The core of this ball toy moves the ball by being heavy on one side, and this part supplies most of that. It must give at least 400 g mm about the spin axis.

Use the spin axis as datum, with x toward the motor and z = 0 at the motor's middle. The motor is a can 20.1 mm across with two flats 15.1 apart, square to x; its axis is at x = 14.5 and it is 25 mm long. The can carries the weight. A partition reaches x = 3.6, and bulkheads stand at z = ±12.6, leaning in to ±12.4 near the housing's flats. The housing's inside is at y = ±19.3 and at radius 23.5, which beyond z = ±8 curves in to 22.1 at z = ±12.25. An LED strip, 1.15 mm high over its lamps, wraps round the outside, and foam pads squeezed to 1.5 mm sit on the y faces. Between strip and pads, ribs on the housing's flats reach in to y = ±17.95, to catch the weight in a fall.

It whirls at up to 1,500 rpm and survives 1 m drops. Annual need: 60,000.

What counts is mass far from the axis, so the part fills the room round the motor. Pressed and sintered iron powder, 7.1 g/cm³, is dense enough and cheap at this volume.

The section is the same all the way up, so it presses in one level. It runs from x = 3.75 to 19.4, within a radius of 22 that leaves 1.5 mm for the LED strip. At the ends, where the housing curves in, it clears by only 0.14 mm. That is less than the glue gap, so the part must be held central on the can while the glue sets. The flats at y = ±17.8 leave exactly the 1.5 mm for the squeezed pads, and 0.15 mm to the ribs. A pocket takes the can with 0.2 mm all round for glue.

That gives 277 mm² × 24.5 mm = 6.8 cm³, or 48 g, centred 9.2 mm out: about 440 g mm. The height leaves 0.35 mm to each bulkhead in the middle, and a little under 0.2 mm at the flats. The outer shoulders are rounded by 3 mm, so that the strip bends round them without a kink.

The part in CadQuery (millimetres):

```python
"""Counterweight."""

from math import sqrt
import cadquery as cq

MODULE = 0.5
PINION_TEETH = 12
WHEEL_TEETH = 46
MOTOR_X = MODULE * (PINION_TEETH + WHEEL_TEETH) / 2
MOTOR_D = 20.1
MOTOR_FLATS = 15.1
WEIGHT_R, WEIGHT_X, WEIGHT_TIP, WEIGHT_HALF_W, WEIGHT_H, WEIGHT_CORNER = 22, 3.75, 19.4, 17.8, 24.5, 3


def at_height(r, z):
    """The point of a circle round the origin whose second coordinate is z; here that is the section's y."""
    return sqrt(r * r - z * z), z


motor = (
    cq.Workplane("XY", origin=(MOTOR_X, 0, 0))
    .circle(MOTOR_D / 2 + 0.2)
    .extrude(WEIGHT_H / 2, both=True)
    .intersect(cq.Workplane("XY", origin=(MOTOR_X, 0, 0)).box(MOTOR_FLATS + 0.4, 2 * MOTOR_D, WEIGHT_H))
)

shoulder_x = at_height(WEIGHT_R, WEIGHT_HALF_W)[0]

weight = (
    cq.Workplane("XY")
    .circle(WEIGHT_R)
    .extrude(WEIGHT_H / 2, both=True)
    .intersect(
        cq.Workplane("XY", origin=(WEIGHT_X, 0, 0))
        .box(WEIGHT_TIP - WEIGHT_X, 2 * WEIGHT_HALF_W, WEIGHT_H, centered=(False, True, True))
    )
    .cut(motor)
)
weight = weight.edges("|Z").filter(lambda e: abs(e.Center().x - shoulder_x) > 0.1).fillet(0.6)
weight = weight.edges("|Z").filter(lambda e: abs(e.Center().x - shoulder_x) < 0.1).fillet(WEIGHT_CORNER)

result = weight
```
